This is one half of a split guide that leads a hoist's 5 mm rope along its drum; 600 a year. Positions are from the drum's axis, "out" toward the rope.

- Stainless rods, 10 mm: 93.5 out, 4 down; 56.4 out, 74.8 down. Travel 42 mm, dry.
- The rope hangs 80 out, in the parting plane, and may swing below.
- A follower, 32 x 5, turns on the lower rod, centred on the parting plane. The drum pushes it at 46.7 out, 62 down.
- Drum flanges: radius 83.
- The other half is 25 thick, with M4 threads at 97 out, 12 up and 70.5 out, 56 down.
- Switch rollers, 105.5 out, hang at 21.6 up. This half lifts them to 24 up, from either end.
- The wall is 116.5 out, with switch brackets on it to 111.7, and leans in to 99 at 95 down.
- Room along the axis for this half: 50.

Acetal slides dry on stainless rods and spares the rope, and at this number it is milled from plate.

The push comes 36 mm from the middle of the rods, so length matters. At 25 mm this half makes the pair 50 mm long, which would lock only at a friction of 50 / (2 × 36) = 0.69. The rod bores are 10.2.

An arc of 84 mm radius clears the drum's flanges by 1 mm. The parting face has half of a 7.94 mm rope channel, which flares by 12 degrees over its last 25 mm so that a swinging rope doesn't bend over an edge. A pocket 33.5 across and 2.6 deep holds half of the follower. Below, the front steps back to 93 mm out, clear of the leaning wall.

The top stands at 24 mm as the cam, with a 45 degree ramp at each end, so that the rollers climb it from both sides. Two 4.5 mm holes take the screws into the other half.

The model, in CadQuery:

```python
"""Left guide."""

import math
import cadquery as cq

CLEAR = {2: 2.4, 3: 3.4, 4: 4.5, 5: 5.5, 6: 6.6, 8: 9, 10: 11}
ROPE_D = 5
DRUM_R = 80
GROOVE_ROOT = 77.5
UPPER_ROD = (-93.5, -4)
GUIDE_T, GUIDE_ARC, GUIDE_SCREWS = 25, 84, [(-97, 12), (-70.5, -56)]  # 50 long on its rods, and pushed 36 from their middle: it would lock at a friction of 0.7
GUIDE_FRONT, GUIDE_WAIST, GUIDE_TOP, GUIDE_BOTTOM, GUIDE_BACK, GUIDE_BORE = -109, -93, 20, -95, -36, 10.2
ROPE_HOLE, FLARE_Z, FLARE, CAM_H = 7.94, -70, 12, 4  # the left half's top is a cam that runs under the limit switches' rollers
FOLLOWER_D = 32
FOLLOWER_ANGLE = 53
FOLLOWER_GAP = 0.15
FOLLOWER_R = GROOVE_ROOT + FOLLOWER_GAP + FOLLOWER_D / 2
FOLLOWER_AT = (-FOLLOWER_R * math.cos(math.radians(FOLLOWER_ANGLE)), -FOLLOWER_R * math.sin(math.radians(FOLLOWER_ANGLE)))
RODS = [UPPER_ROD, FOLLOWER_AT]
FOLLOWER_ROOM = (FOLLOWER_D + 1.5, ROPE_D / 2 + 0.1)

top, r, mouth = GUIDE_TOP + CAM_H, ROPE_HOLE / 2, ROPE_HOLE / 2 + (FLARE_Z - GUIDE_BOTTOM) * math.tan(math.radians(FLARE))

half = (
    cq.Workplane("XY")
    .polyline([(GUIDE_FRONT, top), (GUIDE_FRONT, -16), (GUIDE_WAIST, -32), (GUIDE_WAIST, GUIDE_BOTTOM), (GUIDE_BACK, GUIDE_BOTTOM), (GUIDE_BACK, top)])
    .close()
    .extrude(-GUIDE_T)
)
half = half.edges("|Z").edges(cq.selectors.BoxSelector((GUIDE_FRONT - 1, -33, -GUIDE_T), (GUIDE_WAIST + 1, -15, 0))).fillet(6)
half = half.edges("|Z").edges("<Y").edges("<X").fillet(2)
half = half.edges("|Z").edges("<Y").edges(">X").fillet(3)
half = half.cut(cq.Workplane("XY").circle(GUIDE_ARC).extrude(-GUIDE_T))

half = half.cut(cq.Workplane("XY").pushPoints(RODS).circle(GUIDE_BORE / 2).extrude(-GUIDE_T))
half = half.cut(cq.Workplane("XY").center(*FOLLOWER_AT).circle(FOLLOWER_ROOM[0] / 2).extrude(-FOLLOWER_ROOM[1]))

# the rope's way, which opens toward its mouth
half = half.cut(cq.Workplane("XZ", origin=(-DRUM_R, 0, 0)).circle(r).extrude(-GUIDE_BOTTOM + 1))
flare = cq.Solid.makeCone(r, mouth, FLARE_Z - GUIDE_BOTTOM, cq.Vector(-DRUM_R, FLARE_Z, 0), cq.Vector(0, -1, 0))
half = half.cut(cq.Workplane(obj=flare))

half = half.cut(cq.Workplane("XY").pushPoints(GUIDE_SCREWS).circle(CLEAR[4] / 2).extrude(-GUIDE_T))

for z, inward in ((0, -1), (-GUIDE_T, 1)):  # the cam's ramps
    half = half.cut(
        cq.Workplane("YZ")
        .polyline([(GUIDE_TOP, z), (top, z), (top, z + inward * CAM_H)])
        .close()
        .extrude(GUIDE_FRONT - 1)
    )

result = half
```
